Job: hold a hose guide under the middle of a delta robot's base plate. Ten a year. Heights are from the part's lower end, angles from the direction of belt travel.

The base plate lies at 94 mm and has M4 screws coming down on a 142 mm circle at 0, 120 and 240 degrees. The guide is a plastic bell with a spigot 133.5 mm across and 93 long, pushed in from below until its flange meets the lower end. Three M4 screws hold it from the side at height 20, at 60, 180 and 300 degrees. A cable clip needs an M5 screw at height 11, 241 degrees.

The arms' rubber stops come within 85 mm of the axis. The hose pulls with up to 22 N at a slant, thousands of times a day.

The spigot wants a round bore 94 mm long, and stock tube can't be trusted to give it: extruded this wide, it may be a millimetre out in bore and roundness. So the part starts as 150 × 10 tube in 6061, sawn to length, bored out to an 8 mm wall, then drilled and tapped in a jig. The bore is 134 mm (+0.2, 0), a quarter of a millimetre clear of the spigot all round. The outside stays 10 mm short of the rubber stops.

The 8 mm wall comes from the screws that enter its upper end. An M4 thread in the middle of the wall leaves 2 mm of metal on either side; a 5 mm wall would leave half a millimetre. Those threads are 10 mm deep.

The same wall gives the clip's M5 hole 8 mm of thread. The bell's three screws only pass through, in 4.5 mm holes, and bite in the bell itself, so nothing stands inside where the hose runs. Against 22 N the tube is far stronger than it needs to be.

The part in build123d (millimetres):

```python
"""Centre tube."""

import math
from typing import NamedTuple
from build123d import *

AZIMUTHS = (270, 30, 150)
CENTRE_D, CENTRE_WALL, CENTRE_L = 150, 8, 94
BELL_SCREW_UP = 20
CLIP_AZIMUTH = 241
CLIP_UP = 11
Z = Vector(0, 0, 1)
UP = (Align.CENTER, Align.CENTER, Align.MIN)
PITCH = {3: 0.5, 4: 0.7, 5: 0.8, 6: 1, 8: 1.25, 10: 1.5, 12: 1.75, 16: 2}
CLEAR = {3: 3.4, 4: 4.5, 5: 5.5, 6: 6.6, 8: 9, 12: 13.5}
POINT = 1 / math.tan(math.radians(59))  # a drill's point, for each millimetre of radius


def at(origin, z=Z, x=None):
    return Plane(origin=origin, x_dir=x, z_dir=z).location


def polar(r, angle):
    return r * math.cos(math.radians(angle)), r * math.sin(math.radians(angle))


def outline(corners):
    """A face from its corners, (x, y) or (x, y, radius)."""
    points, ends, edges = [Vector(*c[:2]) for c in corners], [], []
    for k, (corner, p) in enumerate(zip(corners, points)):
        a, b = (points[k - 1] - p).normalized(), (points[(k + 1) % len(points)] - p).normalized()
        r, half = corner[2] if len(corner) > 2 else 0, math.radians(a.get_angle(b)) / 2
        ends.append((p + a * (r / math.tan(half)), p + (a + b).normalized() * (r / math.sin(half) - r), p + b * (r / math.tan(half))) if r else (p, None, p))
    for (start, middle, end), (following, _, _) in zip(ends, ends[1:] + ends[:1]):
        if middle is not None:
            edges.append(Edge.make_three_point_arc(start, middle, end))
        if (following - end).length > 1e-5:
            edges.append(Edge.make_line(end, following))
    face = Face(Wire(edges))
    return face if face.normal_at().Z > 0 else -face


def rod(d, start, end, mode=Mode.ADD):
    with Locations((0, 0, start)):
        Cylinder(d / 2, end - start, align=UP, mode=mode)


class Bore(NamedTuple):
    """A drilled hole; depth is that of its full diameter."""
    at: tuple
    along: Vector
    d: float
    depth: float
    tap: float = 0
    thread: float = 0
    pitch: float = 0
    sink: float = 0
    reamed: bool = False
    flat: bool = False


def tapped(at, along, m, thread, pitch=0, depth=0):
    pitch = pitch or PITCH[m]
    return Bore(at, along, round(m - pitch + 0.001, 1), depth or thread + 3 * pitch, m, thread, pitch)


def tapped_through(at, along, m, wall):
    return tapped(at, along, m, wall + 2 * PITCH[m])


def drill(holes):
    cutters = []
    for hole in holes:
        r, mouth = hole.d / 2, [(hole.d / 2, 0)]
        if hole.tap:
            mouth = [(hole.tap / 2, 0), (hole.tap / 2, hole.thread), (r, hole.thread)]
        elif hole.sink:
            mouth = [(hole.sink / 2, 0), (r, hole.sink / 2 - r)]
        section = Plane.XZ * outline([(0, -1), (mouth[0][0], -1), *mouth, (r, hole.depth), (0, hole.depth + (0 if hole.flat else r * POINT))])
        cutters.append(at(hole.at, hole.along) * Solid.revolve(section, 360, Axis.Z))
    for cutter in cutters:
        add(cutter, mode=Mode.SUBTRACT)


def spot(place, x=0, y=0, z=0):
    """A point of a placed frame, in the part's coordinates."""
    return (place * Pos(x, y, z)).position


def way(place, direction=Z):
    return spot(place, *direction) - place.position


CENTRE_BOLTS = [polar((CENTRE_D - CENTRE_WALL) / 2, a + 90) for a in AZIMUTHS]
CLIP = at((*polar(CENTRE_D / 2, CLIP_AZIMUTH), CLIP_UP), polar(1, CLIP_AZIMUTH), polar(1, CLIP_AZIMUTH + 90))
BELL_BOLTS = [at((*polar(CENTRE_D / 2, a + 30), BELL_SCREW_UP), polar(1, a + 30), Z) for a in AZIMUTHS]
CENTRE_HOLES = [*[tapped((*p, CENTRE_L), -Z, 4, 10) for p in CENTRE_BOLTS], *[Bore(p.position, -way(p), CLEAR[4], CENTRE_WALL + 1) for p in BELL_BOLTS],
                tapped_through(CLIP.position, -way(CLIP), 5, CENTRE_WALL)]
d = CENTRE_D
wall = CENTRE_WALL
length = CENTRE_L
holes = CENTRE_HOLES

with BuildPart() as tube:
    rod(d, 0, length)
    rod(d - 2 * wall, 0, length, Mode.SUBTRACT)
    drill(holes)

result = tube.part
```
